On a jig that clamps over a door's edge, this rear jaw takes the pull of one clamp screw and holds the left end of a 12 mm guide rod, which must be free to shift 2 mm either way across the door before a hand lever locks it against a steel plate on the jaw's outer end. From the clamp screw's axis, the rod is 27 mm up and 10 mm behind the jaw's door-side face, and a 25 x 43 mm rubber pad is centred 31.5 mm down; the screw's threaded sleeve is 16.03 mm across and 18 mm long, the last 1.5 mm a lead-in, with a 20 mm flange that bears on the jaw's back, and an 18 mm spring sits on the door side. The screw pulls with 600 N, the pad's offset adds 19 N m, and 5,000 jaws are needed a year.

The rod has to float and then lock, so its seat is a slot right through the jaw, 12.03 mm high with 2 mm of shift each way. The rod's end can then reach the steel plate and be drawn against it.

Two M5 screws hold that plate. They need metal on both sides of the slot, so the head widens into an oval 50 mm across, with a lobe at 16.5 mm each side of the rod. The lobes are cored 18 mm deep from the inner end, which leaves 10 mm for each thread.

Below the head the jaw is 28 mm wide and 20 mm thick, and tapers to 8 mm at the tip. The sleeve's hole is reamed to 16 mm for a press fit, and the sleeve spreads the 19 N m along it at about 26 MPa. That suits die-cast A380, painted. The ribbed back keeps a 4 mm skin behind the pad, and a core from the rod's side lightens the neck.

The part in CadQuery (millimetres):

```python
"""Wide jaw. z = 0 is the tip, and the clamp screw's axis is at z = 56.

The door is toward +y, and +x is the outer end, where the steel plate sits.
"""

from math import radians, sqrt, tan
import cadquery as cq

ROD_D = 12
ROD_Z = 83
PLAY = 0.03  # the rod is stock h6 shafting, so its slot is this much over
DRAFT = 1.5
CORE_DRAFT = 2.5
JAW_W, JAW_T, JAW_TIP, JAW_KNEE, JAW_EDGE = 28, 20, 8, 45, 1
POCKET_W, POCKET_H, POCKET_Z, POCKET_PITCH, JAW_SKIN = 9.2, 39, 22.5, 13, 4  # ribbed back
CORE_H = 4
CORE_Z = 71.5
CORNER_PITCH, CORNER_D, CORNER_L = 18, 4.6, 13  # four cored holes on a square round the screw
SCREW_Z = 56
SPRING_SEAT_D, SPRING_SEAT = 19, 1.5
HEAD_H, LOBE_R, LOBE_Y, CROWN_H = 22, 8.5, 16.5, 12.5  # wide head
SHIFT, LOBE_CORE_D, LOBE_CORE = 2, 9, 18  # the rod's cross slot, each way, and cored lobes
NECK_CORE_W, NECK_CORE = 11, 22
NUT_D = 16


def head_outline():
    """The oval of the wide jaw's head: a middle circle and two lobes, joined by tangents."""
    r, lobe = HEAD_H / 2, LOBE_R
    s = (r - lobe) / LOBE_Y
    c = sqrt(1 - s * s)
    y, z = LOBE_Y + lobe * s, lobe * c
    return (
        cq.Workplane("YZ", origin=(0, 0, ROD_Z))
        .moveTo(-r * s, r * c)
        .threePointArc((0, r), (r * s, r * c))
        .lineTo(y, z)
        .threePointArc((LOBE_Y + lobe, 0), (y, -z))
        .lineTo(r * s, -r * c)
        .threePointArc((0, -r), (-r * s, -r * c))
        .lineTo(-y, -z)
        .threePointArc((-LOBE_Y - lobe, 0), (-y, z))
        .close()
    )


def cored(width, height, floor, depth, slope=CORE_DRAFT):
    """A pocket that widens from its rounded floor."""
    outline = cq.Sketch().rect(width, height).vertices().fillet(1.2).reset()
    return (
        cq.Workplane(floor)
        .placeSketch(outline)
        .extrude(depth, taper=-slope)
        .faces(cq.selectors.DirectionMinMaxSelector(floor.zDir, False))
        .edges()
        .fillet(0.8)
    )


def jaw_blank():
    """The pad's face is +y, the rod lies along x, and the ribbed back tapers to the tip."""
    face = JAW_T / 2
    top = CROWN_H - face * tan(radians(DRAFT))
    body = (
        cq.Workplane("YZ")
        .polyline([(face, 0), (face, ROD_Z), (-face, ROD_Z), (-face, JAW_KNEE),
                   (face - JAW_TIP, JAW_TIP * tan(radians(CORE_DRAFT)))])
        .close()
        .extrude(JAW_W / 2, both=True)
    )
    head = head_outline().extrude(JAW_W / 2, both=True)
    crown = (
        cq.Workplane("YZ", origin=(0, 0, ROD_Z))
        .polyline([(face + 0.5, 0), (face - 0.5, top), (0, CROWN_H), (0.5 - face, top), (-face - 0.5, 0)])
        .close()
        .extrude(JAW_W / 2, both=True)
    )
    blank = body.union(head).union(crown).faces("|X").edges().fillet(JAW_EDGE / 2)
    for s in (-1, 1):
        floor = cq.Plane.named("XZ", (s * POCKET_PITCH / 2, face - JAW_SKIN, POCKET_Z))
        blank = blank.cut(cored(POCKET_W, POCKET_H, floor, JAW_T))
    seat = cq.Solid.makeCone(
        SPRING_SEAT_D / 2 + SPRING_SEAT * tan(radians(CORE_DRAFT)), SPRING_SEAT_D / 2, SPRING_SEAT,
        cq.Vector(0, face, SCREW_Z), cq.Vector(0, -1, 0),
    )
    return blank.cut(cq.Workplane(obj=seat))


def rod_slot():
    """Right through the wide head, so that the lever draws the rod's end against the steel plate."""
    return (
        cq.Workplane("YZ", origin=(0, 0, ROD_Z))
        .slot2D(2 * SHIFT + ROD_D + PLAY, ROD_D + PLAY)
        .extrude(JAW_W / 2, both=True)
    )


def corner_cores():
    """Core the thick corners round the screw from the back."""
    cone = cq.Solid.makeCone(CORNER_D / 2, CORNER_D / 2 - CORNER_L * tan(radians(CORE_DRAFT)), CORNER_L)
    core = cq.Workplane(obj=cone).faces(">Z").edges().fillet(0.8).val()
    return (
        cq.Workplane("ZX", origin=(0, -JAW_T / 2, SCREW_Z))
        .rarray(CORNER_PITCH, CORNER_PITCH, 2, 2)
        .eachpoint(lambda loc: core.moved(loc), True)
    )


def wide_neck_pocket():
    """Under the wide head the neck is cored from the rod's side."""
    floor = cq.Plane(origin=(NECK_CORE - JAW_W / 2, 0, CORE_Z), xDir=(0, 1, 0), normal=(-1, 0, 0))
    return cored(NECK_CORE_W, CORE_H, floor, NECK_CORE, 2)


def screw_way(d):
    """The reamed hole for the clamp screw's threaded sleeve."""
    return cq.Workplane("XZ", origin=(0, 0, SCREW_Z)).circle(d / 2).extrude(JAW_T, both=True)


jaw = (
    jaw_blank()
    .cut(screw_way(NUT_D))
    .cut(corner_cores())
    .cut(rod_slot())
    .cut(wide_neck_pocket())
)
for y in (-LOBE_Y, LOBE_Y):
    lobe_core = cq.Solid.makeCone(
        LOBE_CORE_D / 2 + LOBE_CORE * tan(radians(CORE_DRAFT)), LOBE_CORE_D / 2, LOBE_CORE,
        cq.Vector(-JAW_W / 2, y, ROD_Z), cq.Vector(1, 0, 0),
    )
    screw_hole = cq.Workplane("YZ", origin=(-JAW_W / 2, y, ROD_Z)).circle(2.5).extrude(JAW_W)  # M5
    jaw = jaw.cut(cq.Workplane(obj=lobe_core)).cut(screw_hole)

result = jaw
```
